Three of these cranks guide and carry a shaker's platform, so that it circles without turning; that makes 6,000 a year. Each has a throw of 1.5 mm and runs at up to 3,000 rpm.

Take the top of the fixed bearings as zero. Below it are two 608 bearings (8 x 22 x 7), from −14 to 0, with an 8 x 0.8 shaft circlip beneath. The platform's 608 bearing sits from 23 to 30 on the offset pin, with the same circlip on top. Inner rings are 12.5 mm across at their faces.

The platform presses down with up to 190 N. Its bearing floats 0.2 mm in a rubber ring, which absorbs small errors of throw.

A counterweight sweeps past at 12.5 mm from the crank's fixed axis, between 4.5 and 16.5. The platform's underside is at 19.

With both journals close together and only 1.5 mm apart sideways, the whole crank fits inside one 15 mm round. It can be turned from C45 bar: journal and web first, then the pin in soft jaws bored off centre by the throw.

Both journals are 7.98 mm, so the rings slip on and retaining compound holds them. Collars of 11.5 mm bear on the inner rings only, which are 12.5 mm across, and stay clear of shields and outer rings. The web runs from 3.5 to 18, 1 mm under the platform and 5 mm clear of the counterweight.

The load is mild: 190 N acting 1.5 mm off the axis bends an 8 mm journal by 285 N mm / 50 mm³ = 6 MPa. Diameters therefore follow the bearings, not strength. Each end has a 7.6 mm groove, 0.9 mm wide, for its circlip, and a small chamfer to lead the ring on.

The part in build123d (millimetres):

```python
"""Idler crank, upright on its fixed axis. The top of the fixed bearings, the brief's zero, is at z = 81."""

from build123d import *

UP = (Align.CENTER, Align.CENTER, Align.MIN)
THROW = 1.5
BEARING, SPINDLE_BEARING, PIN_BEARING = (8, 22, 7), (15, 32, 9), (10, 30, 9)  # bore, outside and width of ball bearings 608, 6002 and 6200: shielded (2Z), with a light grease of 26 mm2/s. This crank takes 608s only, on its pin too; the other two belong to the drive's spindle
SLIP = 0.02
JOURNAL, HUB_D, CRANK_PIN_D = [b[0] - SLIP for b in (BEARING, SPINDLE_BEARING, PIN_BEARING)]
BEARING_W = BEARING[2]
COLLAR_D = 11.5
SHAFT_GROOVE = (7.6, 0.9)
SHAFT_END = 2
SEAT_Z = 67
IDLER_PIN_Z = 104
WEB_D, WEB_Z = 15, (84.5, 99)


def rod(d, at, start, end):
    return Solid.make_cylinder(d / 2, abs(end - start), Plane((*at, min(start, end))))


def journal(d, length, groove):
    """A bearing seat from z = 0 to length, then a circlip groove and a chamfered end."""
    with BuildPart() as seat:
        Cylinder(d / 2, length + SHAFT_END, align=UP)
        chamfer(seat.edges().group_by(Axis.Z)[-1], 0.3)
        with BuildSketch(Plane.XY.offset(length)):
            Circle(d)
            Circle(groove[0] / 2, mode=Mode.SUBTRACT)
        extrude(amount=groove[1], mode=Mode.SUBTRACT)
    return seat.part


shoulder = SEAT_Z + 2 * BEARING_W
with BuildPart() as crank:
    add(Location((0, 0, shoulder), (180, 0, 0)) * journal(JOURNAL, 2 * BEARING_W, SHAFT_GROOVE))
    add([rod(COLLAR_D, (0, 0), shoulder, WEB_Z[0]), rod(WEB_D, (0, 0), *WEB_Z), rod(COLLAR_D, (0, -THROW), WEB_Z[1], IDLER_PIN_Z)])
    add(Pos(0, -THROW, IDLER_PIN_Z) * journal(JOURNAL, BEARING_W, SHAFT_GROOVE))

result = crank.part
```
